A hydraulic damper brakes a prosthetic knee, and its rod pulls and pushes on the aluminium knee head through one hinge pin. Please design that pin.

The head ends in a fork: two cheeks, each 10.9 mm thick, 12.2 mm apart and 34 mm over both, bored 7.97 mm. Between them sits the rod's eye, 12 mm wide, with a PTFE-lined bush of 8.03 mm bore. The bush must turn on the pin; the pin must not turn or wander in the fork. Nothing may stand out at the sides.

The greatest rod force is 7.96 kN, set by the damper's relief valve. The eye swings through about 136° at every full bend, and a little at every step. Some sweat and dust will reach the joint. We build 5,000 legs a year, with one such hinge in each.

At 8.00 mm the pin is a 0.03 mm press fit in the fork and runs with 0.03 mm of play in the bush. It needs no clips, and at 34 mm long it ends flush with the cheeks.

A 4.5 mm bore takes out almost a third of the weight and leaves enough metal. Shear is 7,960 / 2 / 34.4 mm² = 116 MPa. Taking the load as even over the eye's 12 mm, and the support at the cheeks' inner edges, bending is 7,960 × 12 / 8 / 45 mm³ = 265 MPa. Hardened 420 stainless steel carries both and resists sweat.

The bush's lining wears on a rough or soft surface, so the pin is turned and drilled, hardened, and then ground outside. Outer edges have a 0.4 mm chamfer, which leads the pin into the fork; the bore's edges have 0.6 mm.

CAD program (CadQuery, mm):

```python
"""Upper pin."""

import cadquery as cq

FORK_HALF = 17
UPPER_PIN_D, UPPER_PIN_BORE = 8, 4.5

result = (
    cq.Workplane("XY")
    .cylinder(2 * FORK_HALF, UPPER_PIN_D / 2)
    .edges("%CIRCLE")
    .chamfer(0.4)
    .faces(">Z")
    .workplane()
    .hole(UPPER_PIN_BORE)
    .edges(cq.selectors.RadiusNthSelector(0))
    .chamfer(0.6)
)
```
